This is the body of a rodless air cylinder: it holds the pressure, guides the piston and lets the piston's 3.4 mm neck out along its top. 3,000 a year. Heights are from the bore's axis.

- Piston and seals for a 25 mm bore; length 265 mm.
- Pressure 8 bar; about 13 bar briefly near the ends.
- Shoes 6.1 mm wide run in the slot, from 13.7 mm up.
- A 6 x 0.2 mm steel band seals the slot from inside, lying on the bore. A 16 x 0.1 mm band covers it at 18.3 mm. Two 4 x 3 mm magnetic strips attract both.
- At each end a clamp, 6 mm wide, stands in the slot from 13.3 to 18.3 mm.
- End plugs carry O-rings about 25.6 mm across.
- End screws: M5 on a 27 mm square, reaching 8 mm in.
- Top screws: M3, 12.5 mm each side, 14.2 mm from each end, reaching 7 mm in.
- Dovetail trim strips, 12.4 mm wide and 2.4 mm thick, fit both flanks.
- Switches sit on dovetail ribs, on both flanks and below: 19.6 mm wide at the tip, 16.8 mm at the root.
- Room: 41 mm square.

One constant section with many channels calls for an extrusion, in 6063-T6, anodised. A web closes the bore until the slot is milled, so the bore stays round.

The slot is 6.2 mm wide for the shoes but only 4.2 mm at its foot. That leaves ledges at 13.3 mm for the clamps and a short span for the inner band. The strips lie in closed channels beside it. A recess 0.2 mm deep centres the outer band.

The slotted section opens like a C. Its floor is 5.1 mm thick and sees about 73 MPa at 8 bar and 119 at the 13 bar peaks, against a yield of 170; the closed ends will help.

The bore's mouths open to 26.5 mm at 20 degrees, so the O-rings are squeezed in gradually.

The lower M5 holes are extruded at tap size. The upper corners stay solid: their M5 holes are drilled 10.8 mm deep and stop short of the M3 holes, which would otherwise cut into them.

The part in FreeCAD (millimetres):

```python
"""Barrel."""

import math

import FreeCAD as App
import Part
from FreeCAD import Vector

BORE, STROKE = 25, 110
HOME = 101  # the whole cylinder's end face to the piston's middle, at the end of the stroke
LENGTH = STROKE + 2 * HOME
PITCH = {2.5: 0.45, 3: 0.5, 4: 0.7, 5: 0.8}  # ISO 261 coarse threads
CORE = {d: round(d - pitch, 2) for d, pitch in PITCH.items()}  # tap drills
PLAY = 0.1
CAP_T = 22
BOLT_PITCH = 27
FLANGE_T = 1.5
BARREL_Y = CAP_T + FLANGE_T
BARREL_L = LENGTH - 2 * BARREL_Y
TOP, TOP_W, LOBE_R, SHOULDER = 18.5, 31, 4.5, (17.2, 16)
RIB_TIP, RIB_ROOT = (20, 9.8), (16.3, 8.4)  # dovetails for switches
TRIM_MOUTH, TRIM_FLOOR = 5.5, (17.6, 6.3)
SLOT, SLOT_FOOT, LEDGE, OUTER_SEAT = 6.2, 4.2, 13.3, 18.3  # the slot narrows to two ledges over the inner band
RAW_SLOT, WEB_TOP = 5.6, 14.2
STRIP_W, STRIP_H, STRIP_X, STRIP_Z, STRIP_PLAY = 4, 3, 6.6, 14.8, 0.2  # magnetic strips
BOLT_THREAD, BORE_LEAD, SEAL_LEAD_IN = 9.2, 26.5, 20  # the bore's mouths lead the seals in, to ISO 3601-2, and are deburred
OUTER_W = 16
BLOCK_SCREW = (12.5, 37.7)
BLOCK_THREAD = 8

AXIS = Vector(0, 1, 0)


def prism(outline):
    """A closed outline of (x, z) points, over the barrel's length."""
    points = [Vector(x, -BARREL_L / 2, z) for x, z in outline]
    return Part.Face(Part.makePolygon(points + points[:1])).extrude(AXIS * BARREL_L)


def rod(r, x, z):
    """A round bar at (x, z), over the barrel's length."""
    return Part.makeCylinder(r, BARREL_L, Vector(x, -BARREL_L / 2, z), AXIS)


def block(width, height, x, floor):
    """A rectangular bar centred on x, over the barrel's length."""
    return Part.makeBox(width, BARREL_L, height, Vector(x - width / 2, -BARREL_L / 2, floor))


def long_edges(shape):
    return [edge for edge in shape.Edges if edge.Length > BARREL_L - 1]


def both(half):
    """A closed outline from its right half."""
    return half + [(-x, z) for x, z in reversed(half)]


def drilled(d, thread):
    """The depth of the tap drill under a blind thread."""
    return thread + 2 * PITCH[d]


def tapped(d, thread, mouth, direction):
    """A blind thread with its tap drill, to cut."""
    drill = Part.makeCylinder(CORE[d] / 2, drilled(d, thread), mouth, direction)
    return Part.makeCylinder(d / 2, thread, mouth, direction).fuse(drill).removeSplitter()


def barrel_outline():
    body = block(2 * RIB_ROOT[0], 2 * RIB_ROOT[0], 0, -RIB_ROOT[0])
    lobes = [rod(LOBE_R, x, z) for x in (-BOLT_PITCH / 2, BOLT_PITCH / 2) for z in (-BOLT_PITCH / 2, BOLT_PITCH / 2)]
    top = prism(both([SHOULDER, (TOP_W / 2, TOP)]))

    half = [RIB_ROOT, RIB_TIP, (RIB_TIP[0], TRIM_MOUTH), TRIM_FLOOR]
    rib = prism([(x, -z) for x, z in half] + half[::-1])
    rib = rib.makeFillet(0.4, [edge for edge in long_edges(rib) if edge.CenterOfMass.x > RIB_TIP[0] - 0.01])
    ribs = [rib.rotated(Vector(0, 0, 0), AXIS, angle) for angle in (0, 90, 180)]
    return body.multiFuse(lobes + [top] + ribs).removeSplitter()


def barrel_section():
    """As extruded: a web holds the bore round until the slot is milled."""
    bore = rod(BORE / 2, 0, 0)
    recess = OUTER_W / 2 + 2 * PLAY
    raw_slot = prism(
        both([(RAW_SLOT / 2, WEB_TOP), (RAW_SLOT / 2, OUTER_SEAT), (recess, OUTER_SEAT), (recess, TOP)])
    )
    section = barrel_outline().cut(bore).cut(raw_slot)
    strip_w, strip_h = STRIP_W + 2 * STRIP_PLAY, STRIP_H + 2 * STRIP_PLAY
    for x in (STRIP_X, -STRIP_X):
        strip = block(strip_w, strip_h, x, STRIP_Z - strip_h / 2)
        section = section.cut(strip.makeFillet(0.4, long_edges(strip)))
    for x in (-BOLT_PITCH / 2, BOLT_PITCH / 2):  # the upper lobes stay solid for the M3 top screws
        section = section.cut(rod(CORE[5] / 2, x, -BOLT_PITCH / 2))
    return section


barrel = barrel_section()
for width, floor in (SLOT, LEDGE), (SLOT_FOOT, 0):
    barrel = barrel.cut(block(width, TOP, 0, floor))

lead_l = BORE_LEAD / 2 / math.tan(math.radians(SEAL_LEAD_IN))
end_cuts = [Part.makeCone(BORE_LEAD / 2, 0, lead_l, Vector(0, -BARREL_L / 2, 0), AXIS)]
for x in (-BOLT_PITCH / 2, BOLT_PITCH / 2):
    for z in (-BOLT_PITCH / 2, BOLT_PITCH / 2):
        end_cuts.append(tapped(5, BOLT_THREAD, Vector(x, -BARREL_L / 2, z), AXIS))
for tool in end_cuts:
    barrel = barrel.cut(tool).cut(tool.mirror(Vector(0, 0, 0), AXIS))

block_y = LENGTH / 2 - BLOCK_SCREW[1]
for x in (-BLOCK_SCREW[0], BLOCK_SCREW[0]):
    for y in (-block_y, block_y):
        barrel = barrel.cut(tapped(3, BLOCK_THREAD, Vector(x, y, TOP), Vector(0, 0, -1)))

result = barrel.removeSplitter()
Part.show(result)
```
